Five equal gears in each hobbing machine turn a drive through 90 degrees at 1:1, four between the table's worms and one in the hob drive, where it passes up to 350 N m at speeds up to 2,250 r/min and meshes with a 20-tooth, module 5 gear. Measured from the point where the shafts' axes cross, each gear sits on a 40 mm shaft against a shoulder or spacer at 90 mm, with a 12 x 8 mm key from 44 to 84 mm, and is clamped from the front by a washer 50 mm across and 6 mm thick, as is its partner on the other shaft in the table drive. The gears run in oil or under an oil jet, the one in the hob drive is put in through a 112 mm bore, and 60 are needed a year without any special cutter.

The 112 mm bore limits the size. With 20 teeth of module 5 the gear is 5 x (20 + 1.41) = 107 mm across its tips and passes; 21 teeth would already measure 112.1 mm.

The front face lies 36 mm from the crossing point. Both shafts carry a 50 mm washer there, and with the faces at 30 mm the washers would collide. This leaves teeth about 20 mm long on the pitch cone. At their middle, 43 mm from the axis, 350 N m is 8.1 kN, or roughly 270 N/mm² at the tooth's root, so the gear is of case-hardened 20MnCr5. In sharp corners at the root a hardened tooth can crack under this load, so the corners have a radius of 0.8 mm. It stays clear of the partner's tips, which pass nearly 1 mm above the root. The gaps are cut right through the front face; if they stopped only 1 mm short of it at the root, they would leave a lip nearly 2 mm high.

A hob cannot cut straight bevel teeth. They are milled on five axes, which needs no special cutter for 60 pieces. The 66 mm hub carries the bore back to the shoulder at 90 mm, giving the key its full length. Hardening distorts the bore, so it is ground last.

The part in build123d (millimetres):

```python
"""Mitre gear."""

from functools import cache
from math import acos, atan, cos, degrees, pi, radians, sin, sqrt, tan
from build123d import *

SIDES = (-1, 1)
MITRE_MODULE, MITRE_TEETH, MITRE_HUB = 5, 20, (36, 90)
MITRE_CONE, MITRE_TOE, MITRE_ROOT = MITRE_MODULE * MITRE_TEETH / sqrt(2), 0.7, 0.8  # MITRE_ROOT: radius in the corners of the gaps
CUT = Mode.SUBTRACT
WAYS = {"+z": (0, 0, 0), "-z": (180, 0, 0), "+x": (0, 90, 0), "-x": (0, -90, 0), "+y": (-90, 0, 0), "-y": (90, 0, 0)}
KEYS = {40: (12, 8, 5, 3.3), 60: (14, 9, 5.5, 4.2), 85: (22, 14, 9, 5.4)}


def on(way, x=0, y=0, z=0, turn=0):
    """A place whose own z axis points that way, turned about it."""
    return Pos(x, y, z) * Rot(*WAYS[way]) * Rot(0, 0, turn)


def both(half, about=0):
    return (about - half, about + half)


def mid(span):
    return (span[0] + span[1]) / 2


def long(span):
    return abs(span[1] - span[0])


def polar(r, angle):
    return (r * cos(radians(angle)), r * sin(radians(angle)))


def path(points, radii, closed=True):
    """Straight lines through the points, with an arc at each corner that has a radius."""
    points, stations = [Vector(p) for p in points], []
    for k, (p, r) in enumerate(zip(points, radii)):
        if not r:
            stations.append([p])
            continue
        a, b = (points[k - 1] - p).normalized(), (points[(k + 1) % len(points)] - p).normalized()
        half = acos(a.dot(b)) / 2
        stations.append([p + a * (r / tan(half)), p + (a + b).normalized() * (r / sin(half) - r), p + b * (r / tan(half))])
    edges = []
    for k, here in enumerate(stations):
        if len(here) == 3:
            edges.append(Edge.make_three_point_arc(*here))
        if closed or k < len(stations) - 1:
            edges.append(Edge.make_line(here[-1], stations[(k + 1) % len(stations)][0]))
    return Wire(edges)


def spot(axis, u, v, w):
    """The point at w along an axis; u and v are the other two of x, y, z, in that order."""
    return {"x": (w, u, v), "y": (u, w, v), "z": (u, v, w)}[axis]


def sketch(axis, outline, at=0):
    """A face square to an axis, from corners (u, v) or (u, v, radius)."""
    return Face(path([spot(axis, p[0], p[1], at) for p in outline], [p[2] if len(p) > 2 else 0 for p in outline]))


def block(xs, ys, zs, mode=Mode.ADD):
    with Locations((mid(xs), mid(ys), mid(zs))):
        Box(long(xs), long(ys), long(zs), mode=mode)


def boss(axis, d, span, *centres, mode=Mode.ADD):
    with Locations(*[on("+" + axis, *spot(axis, u, v, mid(span))) for u, v in centres or [(0, 0)]]):
        Cylinder(d / 2, long(span), mode=mode)


def bore(axis, d, span, *centres):
    boss(axis, d, span, *centres, mode=CUT)


def turned(profile, mode=Mode.ADD):
    """A profile of (radius, z) revolved about z."""
    revolve(sketch("y", profile), Axis.Z, mode=mode)


def stepped(start, *steps, hole=0, lead=1):
    """A shaft along z from start, in steps of (diameter, up to z), chamfered at both ends."""
    profile, z = [], start
    for d, end in steps:
        profile += [(d / 2, z), (d / 2, end)]
        z = end
    (r0, _), (r1, _) = profile[0], profile[-1]
    turned([(hole / 2, start), (r0 - lead, start), (r0, start + lead), *profile[1:-1], (r1, z - lead), (r1 - lead, z), (hole / 2, z)])


def keyed_bore(d, span):
    width, _, _, depth = KEYS[d]
    bore("z", d, span)
    block((0, d / 2 + depth), both(width / 2), span, CUT)


def flank(module, teeth, backlash, helix=0, heights=(-0.6, 0, 0.5, 1)):
    """Radius and half angle of a 20 degree involute tooth from root to tip; a helical one is shifted onto the spur gear's pitch circle."""
    pitch, slope = module * teeth / 2, tan(radians(20)) / cos(radians(helix))
    reference = pitch / cos(radians(helix))
    base = reference * cos(atan(slope))

    def involute(r):
        angle = acos(min(base / r, 1))
        return tan(angle) - angle

    half = pi / (2 * teeth) + ((pitch - reference) * slope - backlash / 2) / reference + involute(reference)
    return [(r, degrees(half - involute(r))) for r in (pitch + f * module for f in (-1.08 if helix else -1.25, *heights))]


def on_cone(height, scale, across=0):
    """A point that high over a mitre gear's pitch cone, at that share of the way from apex to heel."""
    return Vector((MITRE_CONE + height) / sqrt(2), across, (MITRE_CONE - height) / sqrt(2)) * scale


def mitre_cone():
    tip = on_cone(MITRE_MODULE, 1)
    rim = [tip * (MITRE_HUB[0] / tip.Z), tip, on_cone(-2.4 * MITRE_MODULE, 1)]
    turned([(0, MITRE_HUB[0]), *[(p.X, p.Z) for p in rim], (0, rim[-1].Z)])


def mitre_teeth():
    """The toothed cone of a mitre gear about z, with its apex at the origin and a gap toward +x."""
    mitre_cone()
    virtual = MITRE_TEETH * sqrt(2)
    side = [polar(r, 180 / virtual - a) for r, a in flank(MITRE_MODULE, virtual, 0.25, heights=(-0.9, -0.6, 0, 0.5, 1))]
    wires = []
    for scale in (MITRE_TOE - 0.05, 1.02):  # from before the front face to behind the heel
        a, b = ([on_cone(u - MITRE_CONE, scale, s * v) for u, v in side] for s in SIDES)
        over = [on_cone(1.4 * MITRE_MODULE, scale, s * side[-1][1]) for s in SIDES]
        root = path([b[1], b[0], a[0], a[1]], [0, MITRE_ROOT, MITRE_ROOT, 0], closed=False)
        wires.append(Wire([Edge.make_spline(a[1:]), *Wire.make_polygon([a[-1], *over, b[-1]], close=False).edges(), Edge.make_spline(b[:0:-1]), *root.edges()]))
    with PolarLocations(0, MITRE_TEETH):
        add(Solid.make_loft(wires, ruled=True), mode=CUT)


def mitre_hub():
    stepped(56, (66, MITRE_HUB[1] - 3), (52, MITRE_HUB[1]))


@cache
def make_mitre_gear():
    with BuildPart() as p:
        mitre_teeth()
        mitre_hub()
        keyed_bore(40, MITRE_HUB)
    return p.part


result = make_mitre_gear()
```
